The underside of a chiller's tank needs insulating against a 25 °C room while the bath runs at −20 °C, and the insulation must survive 100 °C. The floor is 230 × 172 mm, and a 10 mm foam jacket round the walls ends level with it, 250 × 192 mm outside with 36 mm corner radii. From the tank's middle, 12 mm tubes leave the floor at (84, 65), (45, 55) and (10, 65), with hoses starting 12 mm below it; straight 8 mm coil tails run 76 mm down at (11, 33) and (95, 33), and an earth tab 9 mm long at (−85, −35) takes a push-on receptacle; 1,500 units a year.

All five tubes run straight down, so one unslit sheet can be pushed up over them. It is die cut from 10 mm closed-cell EPDM foam, which stands the hot bath and keeps moist air off the cold floor.

The hoses begin 12 mm below the floor, so this thickness leaves 2 mm free above them. At −20 °C the floor gains about 0.04 W/mK × 0.040 m² × 45 K / 0.010 m = 7 W.

The pad is as large as the outside of the jacket, 250 × 192 mm, and so covers the jacket's lower edge. If it stopped at the tank wall, the joint between the two would open downward at the cold corner.

The tube holes are cut 4% small, 11.5 mm for the 12 mm tubes and 7.7 mm for the coil tails, so the foam grips and seals round them. A further 11.5 mm hole gives the receptacle access to the earth tab, which ends inside the foam's thickness. The hole is wider than the receptacle: left open, it lets moist air reach the floor, and frost forms on the earth connection at −20 °C. So once the receptacle is on, the hole is filled round it with neutral-cure silicone sealant, which also stands 100 °C and gives off no acid that would corrode the terminal. The sealant is carried over the receptacle's end onto the wire, since air can enter through its sleeve too. Whoever takes the receptacle off has to cut the sealant away and renew it afterwards.

The part in build123d (millimetres):

```python
"""Foam pad."""

from build123d import *

SKIN = 1
GLASS_U = -84
TANK = (228, 170)
TANK_R = 25
FOAM_T = 10
FOAM_GRIP = 0.96  # holes in the foam are this much of what they seal round
PIPE_D = 12
STUBS = [(-GLASS_U, 65), (45, 55), (10, 65)]
TANK_TAB = (-85, -35)  # its hole is filled with silicone sealant once the receptacle is on
COIL = (53, -17)
COIL_R = 50
COIL_LEG = 42
COIL_TAILS = [(COIL[0] + s * COIL_LEG, COIL[1] + COIL_R) for s in (-1, 1)]  # through the floor, so that the lid lifts off the charged circuit
EVAPORATOR = (8, 1)
CUT = Mode.SUBTRACT


def holes(d, places, plane=Plane.XY, reach=3):
    with Locations(plane), Locations(*places):
        Cylinder(d / 2, 2 * reach, mode=CUT)


def tank_outline(grow, mode=Mode.ADD):
    RectangleRounded(TANK[0] + 2 * grow, TANK[1] + 2 * grow, TANK_R + grow, mode=mode)


with BuildPart() as pad:
    with BuildSketch():
        tank_outline(SKIN + FOAM_T)
    extrude(amount=FOAM_T)
    holes(PIPE_D * FOAM_GRIP, STUBS + [TANK_TAB], reach=FOAM_T)
    holes(EVAPORATOR[0] * FOAM_GRIP, COIL_TAILS, reach=FOAM_T)

result = pad.part
```
